In a robot's elbow, three 4 mm cable bundles cross a joint that turns ±185°. They lie side by side as a 12 mm band, wound four turns round a turning drum. I need the fixed housing round them.

Datum: the joint's axis and the elbow's rear face, plus to the rear. The drum is 28 mm outside, 24 mm inside, and ends at +10.2; nothing else keeps it from sliding back. The band leaves it at −57 to −45, and must be tied down on the housing at −1 to +11, on the right seen from the rear, 14 mm below the axis. The turns' centre line swells from 16 to 22.3 mm radius.

A motor's flat top lies 22 mm below the axis. Above it a cover leaves 34 mm at +13. Two M3 threads in the rear face lie 32 mm above the axis, 26 mm to each side. Greased, indoors, 100 a year.

The turns need room, and the motor is in the way. At a centre line radius of 22.3 mm the bundles reach 24.3 mm, so I take a bore of 51 mm. With a 1.2 mm wall that can't sit centred over a motor 22 mm away. I move the cup 5.5 mm upward, so its outside passes the motor with 0.8 mm to spare. Below the drum the gap is then 6 mm, less than two bundles, so there one turn can't climb over the next. Above the drum it is 17 mm, and there only the bundles' own stiffness keeps the turns in order.

The floor carries a hollow journal, 23.2 mm across and 4 mm long, that enters the drum's end with 0.8 mm of play. The journal steadies the drum sideways, and the floor stops it from sliding back. A tongue at the side leads the band out, with slots for a cable tie. Two 3 mm ears take the M3 screws.

An off-centre cup with tongue, ears and journal would be several set-ups on a mill. Printed in PA12 powder it is one piece without tools, and tumbling smooths it for the cables. The bundles' flexing life is to be tested, and with it whether the turns stay in order above the drum.

CAD program (OpenSCAD, mm):

```openscad
// J4 cable guard. z runs along the joint's axis to the rear, and the elbow's rear face is z = 137; x points down, y to the right seen from the rear.

$fn = 96;
eps = 0.01;

CLEAR = 3.4;
LEAD_IN = 0.5;
SLEEVE_L = 50;  // length past the output face

// the winding
bundles = 3;
turns = 4;
lead = 14;
bore = 51;
shift = 5.5;
wall = 1.2;
tie = 14;
screw = 3;

BUNDLE = 4;
LEAD_RISE = 32;
REEL_D = 28;
REEL_WALL = 2;
REEL_JOURNAL = 4;
REEL_FIT = 0.3;
REEL_PLAY = 0.8;
GUARD_EARS = [[-32, -26], [-32, 26]];
GUARD_EAR_T = 3;
// a cable tie's strap, and the wall that it goes round
TIE_W = 3.6;
TIE_T = 1;
TIE_SEAT = 2.5;

face = 137;  // where the ears bear

// Where the band's two edges lie along the joint's axis, at the drum's tie and at the guard's.
drum_start = SLEEVE_L + LEAD_RISE - BUNDLE / 2;
start = drum_start + lead * turns;
edge = start + bundles * BUNDLE;

middle = [-shift, 0];
mouth = min(face - 2 * GUARD_EAR_T, drum_start - BUNDLE);
journal = REEL_D - 2 * REEL_WALL - REEL_PLAY;
tip = edge - REEL_JOURNAL;
ear = 3 * screw;

// A block along the tongue, between two distances from the bore's side.
module along(inner, outer, z0, z1, over = 0) {
    translate([-shift, bore / 2 + inner, z0])
        cube([shift + tie + 5 + over, outer - inner, z1 - z0]);
}

module ears() {
    for (spot = GUARD_EARS)
        translate([0, 0, face])
            linear_extrude(GUARD_EAR_T)
                hull() {
                    translate(spot) circle(d = ear);
                    translate(middle) circle(d = ear);
                }
}

// The window in the cup's wall, where the band leaves.
module window() {
    translate([middle[0], middle[1], 0])
        rotate([0, 0, 48])
            rotate_extrude(angle = 65 - 48)
                translate([bore / 2 - 1, start - 1])
                    square([wall + 2, edge - start + 1]);
}

module cup() {
    difference() {
        union() {
            translate([middle[0], middle[1], mouth])
                cylinder(d = bore + 2 * wall, h = edge + REEL_WALL - mouth);
            along(-1, TIE_SEAT, start - 3, edge + REEL_WALL);
            ears();
        }
        translate([middle[0], middle[1], mouth - eps])
            cylinder(d = bore, h = edge - mouth + eps);
        along(-BUNDLE - 1, 0, start - 1, edge, over = 1);
        window();
    }
}

module reel_journal() {
    rotate_extrude()
        polygon([
            [0, tip],
            [journal / 2 - LEAD_IN, tip],
            [journal / 2, tip + LEAD_IN],
            [journal / 2, edge + eps],
            [0, edge + eps]
        ]);
}

// Beside both edges of the band, through the wall that it is tied to.
module tie_slots(reach) {
    width = TIE_W + 2 * REEL_FIT;
    y0 = bore / 2 - BUNDLE - TIE_T - REEL_FIT;
    y1 = bore / 2 + TIE_SEAT + 2 * TIE_T;
    for (z = [start - reach, edge])
        translate([tie - width / 2, y0, z - eps])
            cube([width, y1 - y0, reach + eps]);
}

// A cup that bounds the turns. Its journal steadies the drum, and its floor keeps the drum from sliding back. The band leaves along a tongue, and is tied to it.
module cable_guard() {
    difference() {
        union() {
            cup();
            reel_journal();
        }
        translate([0, 0, tip - eps])
            cylinder(d = journal - 2 * REEL_WALL, h = REEL_JOURNAL + REEL_WALL + 2 * eps);
        for (spot = GUARD_EARS)
            translate([spot[0], spot[1], face - eps])
                cylinder(d = CLEAR, h = GUARD_EAR_T + 2 * eps);
        tie_slots(3);
    }
}

cable_guard();
```
